A drawer in a laboratory evaporator carries hot glass tubes over a spill tray. This part closes the tray's rear. It also gives a lock bolt something to hold and carries the moving end of a cable chain. Measure from the middle of the tray's rear edge, at its underside; backwards is positive.

- Tray: 170 mm wide outside, with side walls 57 mm high. The joint must be liquid-tight, and the tray must hold 0.84 L on a floor of 168 x 212 mm.
- Lock bolt: 8 mm diameter, upright, 60 mm to one side and 15.2 mm back. It comes down from 47.3 mm height to 35.3 mm. The drawer may stop up to 1.5 mm out of place.
- Chain bracket: 15 x 20 mm, one M3 screw, 15 mm to the other side and 14 mm back, its foot at 43.3 mm height.
- A locked drawer may be tugged forwards with 100 N.
- Solvents and ethanol. 200 a year.

One folded sheet does all three jobs: an upright wall, 170 mm wide, and a shelf bent back from its top at the chain's height of 43.3 mm. The wall is straight up to 39.3 mm, where the bend begins. A spill of 0.84 L stands about 24 mm deep, well below that.

The shelf is 29 mm long, which covers both the bolt and the chain bracket. The bolt's slot is 16 x 12 mm: 2 mm of play fore and aft lets the bolt drop even if the drawer stops a little out of place.

A forward tug brings the slot's rear edge against the bolt. Behind it 7.8 mm of 2 mm sheet remains. As a beam built in at both ends of the slot's 16 mm length, 100 N gives 200 N mm on 20 mm³, about 10 MPa.

I use 304, laser cut and folded, because it welds tight to a stainless tray and resists the solvents. A hole in the shelf takes a pressed-in M3 nut for the bracket.

The model, in build123d:

```python
"""Tray end, drawn in its place in the evaporator: y runs backwards, z up, and the brief's datum lies at (0, 245, 42.9)."""

from build123d import *

CUT, KEEP = Mode.SUBTRACT, Mode.INTERSECT
UP, DOWN, FORE, AFT, PORT, STAR = (0, 0, 1), (0, 0, -1), (0, -1, 0), (0, 1, 0), (-1, 0, 0), (1, 0, 0)
T, BASE_T = 1.2, 2  # sheet; the inside radius of a bend is one thickness
LEFT = -143
SPLIT = 189
RIGHT = 397
SILL, LINTEL, TOP, REAR = 15, 385, 570, 399
DECK, LIP = SILL + BASE_T, 20
CONSOLE_X = (SPLIT + RIGHT) / 2
DOOR_T = 17
DOOR_GAP = 14
DOOR_PLAY = 2
FRAME_Y, DOOR_Z = DOOR_T + DOOR_GAP, (SILL + LINTEL - DOOR_PLAY) / 2
GASKET = (210, 344, 36)
HINGE_X = LEFT
HINGE_Y = DOOR_T + DOOR_GAP / 2
HINGE_ZS = (75, 320)
LEAF_T = 2
LEAF_HOLES = [(13, -10), (13, 10)]
CATCH_X = 133
CATCH_Z = 197
CATCH_PITCH = 51
STRIKE_PITCH = 22
CATCH_BASE = 1.8
STRIKE = (34, 9, 2.5)
LINER_X = 99
BACK_Y = 220
FLOOR = 29
ROOF = 524
DUCT_Y = 350
FAN_Z = 80
FAN_PITCH = 71.5
FAN_T = 25
VANE_T = 10
FAN_HOLES = [(x, y) for x in (-FAN_PITCH / 2, FAN_PITCH / 2) for y in (-FAN_PITCH / 2, FAN_PITCH / 2)]
TRAVEL = 200
SLIDE_H = 12.7
TRAY_Z = FLOOR + T + SLIDE_H
TRAY_X = 85
TRAY_END = 245
CHAIN_R = 28
CHAIN_X = -15
SHELF_Z, SHELF_L = FLOOR + T + 2 * CHAIN_R, 29
MANIFOLD = (136, 136, 16)
MANIFOLD_Z = 465
CARRIAGE_Z = MANIFOLD_Z + MANIFOLD[2]
CARRIAGE_T = 8
LIFT_PLATE = (136, 50, 10)
STROKE = 145
BUSH_L = 45
BUSH_FLANGE = 5
LIFT_Y = BACK_Y + T + LIFT_PLATE[1] / 2
RUN = STROKE + 4
BUSH_Z = CARRIAGE_Z + CARRIAGE_T + BUSH_FLANGE / 2 - BUSH_L / 2
FOOT_Z = BUSH_Z - RUN - LIFT_PLATE[2]
LOCK = (60, 14)
LOCK_Z = SHELF_Z + 4
LOCK_SLOT = (16, 12)
HATCH, HATCH_Z, HATCH_LAP = (110, 90, 5), FOOT_Z - 55, 16
RELAY_AT = (355, 230, DECK)
SAFETY_AT = (362, 305, DECK)
RELAY_HOLES = [(0, -24), (0, 24)]


def seat(x, y, z, way):
    """A place on a face, with z along the way that a screw's head points."""
    return Plane((x, y, z), z_dir=way).location


def behind(places, grip):
    return [p * Location((0, 0, -grip), (180, 0, 0)) for p in places]


def over(origin, points, z=0, way=UP):
    return [seat(origin[0] + x, origin[1] + y, origin[2] + z, way) for x, y in points]


CATCH_AT = Plane((CATCH_X, DOOR_T, CATCH_Z), x_dir=UP, z_dir=AFT).location
STRIKE_AT = Plane((CATCH_X, FRAME_Y, CATCH_Z), x_dir=UP, z_dir=FORE).location
HINGES = [Pos(HINGE_X, HINGE_Y, z) for z in HINGE_ZS]
CHAIN_ENDS = [Pos(CHAIN_X, TRAY_END + 14, SHELF_Z), Pos(CHAIN_X, TRAY_END + 14 - TRAVEL / 2, FLOOR + T)]
LOCK_AT = Pos(LOCK[0], LIFT_Y + LOCK[1], LOCK_Z)
MAINS_AT = Location((345, REAR + T, 90), (-90, 0, 0))
EARTHS = {"Base": seat(330, 320, SILL, UP), "Divider": seat(SPLIT - T, 355, 120, STAR), "Console rib": seat(SPLIT, 17, 70, STAR),
          "Rear panel": seat(300, REAR + T, 60, FORE)}
FEET = [seat(x, y, SILL, DOWN) for x in (LEFT + 70, RIGHT - 70) for y in (60, 360)]
LEFT_SCREWS, RIGHT_SCREWS = ([seat(x, y, SILL + 13, way) for y in (70, 360)] for x, way in ((LEFT, PORT), (RIGHT, STAR)))
DIVIDER_SCREWS = [seat(SPLIT - 12, y, SILL, DOWN) for y in (70, 360)]
RIB_SCREWS = [seat(SPLIT + T, y, z, STAR) for y, z in ((17, 100), (17, 340), (280, TOP - 16))]
REAR_SEATS = {name: [seat(x, REAR + T, z, AFT) for x in xs for z in zs] for name, xs, zs in (
    ("Hood side", [LEFT + 12], (70, 300, 530)), ("Divider", [SPLIT - 12], (70, 300, 530)), ("Console side", [RIGHT - 12], (70, 300, 530)),
    ("Hood skin", [0], [TOP - 12]), ("Console skin", [CONSOLE_X], [TOP - 12]), ("Base", (-70, CONSOLE_X), [SILL + 13]))}
ROOF_SEATS = [[seat(s * (LINER_X + T), y, ROOF + 10, (s, 0, 0)) for y in (60, 195)] for s in (-1, 1)]
ROOF_SCREWS = sum(ROOF_SEATS, [])
FAN_SCREWS = [seat(x, DUCT_Y + T + VANE_T + FAN_T + BASE_T, FAN_Z + z, AFT) for x, z in FAN_HOLES]
FRAME_HINGE_SCREWS = [p * seat(x, DOOR_GAP / 2 - LEAF_T, z, FORE) for p in HINGES for x, z in LEAF_HOLES]
DOOR_HINGE_SCREWS = [p * seat(x, LEAF_T - DOOR_GAP / 2, z, AFT) for p in HINGES for x, z in LEAF_HOLES]
STRIKE_SCREWS = [STRIKE_AT * Pos(s * STRIKE_PITCH / 2, 0, STRIKE[2]) for s in (-1, 1)]
CATCH_SCREWS = [CATCH_AT * Pos(s * CATCH_PITCH / 2, 0, CATCH_BASE) for s in (-1, 1)]
MIRROR_SCREWS = [seat(s * GASKET[0] / 2, DOOR_T + T, DOOR_Z + z, AFT) for s in (-1, 1) for z in (-110, 0, 110)]
MAINS_SCREWS = [MAINS_AT * Pos(x, 0, 3) for x in (-20, 20)]
RELAY_SCREWS = over(RELAY_AT, RELAY_HOLES, 4) + over(SAFETY_AT, RELAY_HOLES, 4)
HATCH_SCREWS = [seat(s * (HATCH[0] + HATCH_LAP) / 2, REAR + 2 * T, HATCH_Z, AFT) for s in (-1, 1)]
M4_NUTS = {name: behind(places, T + (BASE_T if name == "Base" else T)) for name, places in REAR_SEATS.items()}
M4_NUTS["Base"] += behind(FEET, BASE_T) + behind(LEFT_SCREWS + RIGHT_SCREWS, T + BASE_T) + behind(RELAY_SCREWS, 4 + BASE_T)
M4_NUTS["Divider"] += behind(DIVIDER_SCREWS, BASE_T + T) + behind(RIB_SCREWS, 2 * T)
M4_NUTS["Liner roof"] = behind(ROOF_SCREWS, 2 * T)
M4_NUTS["Liner floor"] = behind(FAN_SCREWS, BASE_T + FAN_T + VANE_T + T)
M3_NUTS = {"Door frame": behind(FRAME_HINGE_SCREWS, LEAF_T + T) + behind(STRIKE_SCREWS, STRIKE[2] + T),
           "Door panel": behind(DOOR_HINGE_SCREWS, LEAF_T + T) + behind(CATCH_SCREWS, CATCH_BASE + T) + behind(MIRROR_SCREWS, 2 * T),
           "Rear panel": behind(MAINS_SCREWS, 3 + T) + behind(HATCH_SCREWS, 2 * T), "Tray end": behind(CHAIN_ENDS[:1], BASE_T)}


def holes(places, d, reach=5):
    with Locations(*places):
        Cylinder(d / 2, 2 * reach, mode=CUT)


def nut_holes(name):
    for table, d in ((M4_NUTS, 5.4), (M3_NUTS, 4.2)):
        if name in table:
            holes(table[name], d)
    if name in EARTHS:
        holes([EARTHS[name]], 4)


def slab(xs, ys, zs, mode=Mode.ADD):
    with Locations((xs[0], ys[0], zs[0])):
        Box(xs[1] - xs[0], ys[1] - ys[0], zs[1] - zs[0], align=Align.MIN, mode=mode)


def flange(start, end, inward, up, height=LIP, t=T, ears=0):
    """A square bend and its leg; start and end lie on the outside corner, and the leg runs past them by its ears."""
    run = Vector(end) - Vector(start)
    plane = Plane(start, x_dir=inward, z_dir=Vector(inward).cross(Vector(up)))
    with BuildSketch(plane) as bend:
        with Locations((2 * t, 2 * t)):
            Circle(2 * t)
            Circle(t, mode=CUT)
        Rectangle(2 * t, 2 * t, align=Align.MIN, mode=KEEP)
    extrude(bend.sketch, run.length, dir=run)
    with BuildSketch(Plane(Vector(start) - run.normalized() * ears, x_dir=inward, z_dir=plane.z_dir)) as leg:
        with Locations((0, 2 * t)):
            Rectangle(t, height - 2 * t, align=Align.MIN)
    extrude(leg.sketch, run.length + 2 * ears, dir=run)


with BuildPart() as end:
    slab((-TRAY_X, TRAY_X), (TRAY_END, TRAY_END + BASE_T), (TRAY_Z, SHELF_Z - 2 * BASE_T))
    flange((-TRAY_X, TRAY_END, SHELF_Z), (TRAY_X, TRAY_END, SHELF_Z), DOWN, AFT, SHELF_L, BASE_T)
    with BuildSketch(Plane(LOCK_AT).offset(SHELF_Z - LOCK_Z)):
        SlotOverall(*LOCK_SLOT)
    extrude(amount=-BASE_T, mode=CUT)
    nut_holes("Tray end")

result = end.part
```
